We need the operator-side wall of a small pedestal that carries a camera, lens and focus slide, about 2 kg, shared with a second wall opposite. Measure from the middle of the wall's foot, on its outer face.

The foot stands in a notch of the base plate, 60 long, 8 deep and 11 high, cut in the plate's corner and so open at one end. The notch has M4 threads 24.5 either side of the middle, 5.5 up. At the top a saddle, 55 long, lies against the inner face from 128.5 to 158 up, with M4 threads 17.75 either side, 152.5 up. Two end panels, 2.5 thick, stand on the base plate from 11 up, flush with the notch's ends. They overlap the wall's edges, and their M3 countersunk holes lie 46 and 114 up, 4.5 in from the outer face.

No screw head may stand proud. The room is dry and clean.

The load is trivial for any plate; the screws in its edges set the thickness. An M3 thread 4.5 mm from the outer face leaves 2 mm of wall on the inside if the plate is 8 mm thick, which also fills the notch flush.

The piece is a laser-cut blank of 8 mm aluminium 6061-T6 plate with its edges milled. Its foot is 60 mm long for the full notch. Above 11 mm it narrows to 55 mm, so that the two 2.5 mm panels cover its edges and end flush with the foot. It rises to 158 mm, level with the saddle.

Four M4 countersunk holes in the outer face take the base and saddle screws. Each edge has two M3 threads, 7.5 mm deep. Apart from those, everything is worked from one face.

CAD program (OpenSCAD, mm):

```openscad
// Pedestal side.

$fn = 96;

END_L = 60;
PLATE_T = 11;
FOOT_H = 40;
BASE_Z = FOOT_H + PLATE_T;
SIDE_T = 8;  // 2 of wall beside the threads in the plates' edges
EDGE_IN = 4.5;  // these screws, from the outer face: their countersinks keep 1.1 from the panels' edges
ROOT_X = 24.5;  // screws into the base
EDGE_TAP = 7.5;
PEDESTAL_Z = 209;
PEDESTAL_PANEL_T = 2.5;
PEDESTAL_EDGE_Z = [97, 165];
SADDLE_SIDE_X = 17.75;
SADDLE_SCREW_Z = 203.5;
PITCH = 0.5;  // M3
CLEAR = 4.5;  // M4
SUNK_HEAD = 2.24;  // ISO 10642, times the thread
BOTH = [-1, 1];
eps = 0.01;

inner = END_L / 2 - PEDESTAL_PANEL_T;

// A hole down from z = 0.
module drill(d, depth) {
    translate([0, 0, -depth])
        cylinder(d = d, h = depth + eps);
}

// Blind threads; the core hole goes two pitches deeper.
module tap(m, depth) {
    drill(m, depth);
    drill(m - PITCH, depth + 2 * PITCH);
}

// A through hole with a 90 degree countersink.
module countersink(m, depth) {
    sink = (SUNK_HEAD - 1) * m / 2;
    drill(CLEAR, depth + eps);
    translate([0, 0, -sink])
        cylinder(r1 = m / 2, r2 = SUNK_HEAD * m / 2 + eps, h = sink + eps);
}

difference() {
    union() {
        translate([-END_L / 2, 0, 0])
            cube([END_L, SIDE_T, PLATE_T]);
        translate([-inner, 0, 0])
            cube([2 * inner, SIDE_T, PEDESTAL_Z - BASE_Z]);
    }

    for (i = BOTH) {
        for (p = [[ROOT_X, PLATE_T / 2], [SADDLE_SIDE_X, SADDLE_SCREW_Z - BASE_Z]])
            translate([i * p[0], 0, p[1]])
                rotate([90, 0, 0])
                    countersink(4, SIDE_T);

        for (z = PEDESTAL_EDGE_Z)
            translate([i * inner, EDGE_IN, z - BASE_Z])
                rotate([0, i * 90, 0])
                    tap(3, EDGE_TAP);
    }
}
```
